On the outside of a robot's elbow a 40 mm bore in a printed shell has to be closed with something that looks like a bright metal joint, and the same part must hold the shell in place. The bore runs 28 mm deep, from the shell's flat outer face down to an aluminium plate that the shell's 2.5 mm tube stands on. On the bore's axis an M4 thread, 4 mm long, begins 34 mm below the outer face. The face is flat to a radius of 34 mm. The part takes none of the arm's load, only a guest's tug at the shell and daily wiping, and 60 are needed a year.

One screw on the axis can do the whole job: it pulls the ring against the shell, and the shell's tube against the plate behind it. A round part with one central hole is simple turning, and 6061 takes a polish.

The flange is 50 mm across, so it overlaps the bore's edge by 5 mm and presses on the tube's end. A spigot of 39.4 mm reaches 4 mm into the bore and centres the ring with 0.3 mm all round.

The flange stands 5 mm proud, with a 3.5 mm rounded edge that is kind to hands and cloths. Its face is recessed to a floor 1.5 mm above the shell, so the screw head lies deep and the rim reads as a ring. The floor is 5.5 mm thick including the spigot, enough for a 9 mm countersink. The M4 x 40 screw then just fills the 4 mm thread.

CAD program (CadQuery, mm):

```python
"""Elbow ring."""

import cadquery as cq

ELBOW_RING_R = 25
CLEAR = {3: 3.4, 4: 4.5, 5: 5.5, 6: 6.6}  # clearance holes
RING_FLOOR, RING_SINK = 1.5, 9
ELBOW_RING = [(0, -4), (19.7, -4), (19.7, 0), (ELBOW_RING_R, 0), (ELBOW_RING_R, 5), (17, 5), (14, RING_FLOOR), (0, RING_FLOOR)]

ring = (
    cq.Workplane("XZ")
    .polyline(ELBOW_RING)
    .close()
    .revolve(360, (0, 0), (0, 1))
    .faces("<Z")
    .edges()
    .chamfer(0.5)
    .faces(">Z")
    .edges(cq.selectors.RadiusNthSelector(-1))
    .fillet(3.5)
    .faces(">Z")
    .edges(cq.selectors.RadiusNthSelector(0))
    .fillet(2)
)

ring = (
    ring.copyWorkplane(cq.Workplane("XY", origin=(0, 0, RING_FLOOR)))
    .pushPoints([(0, 0)])
    .cskHole(CLEAR[4], RING_SINK, 90, depth=10)
)

result = ring
```
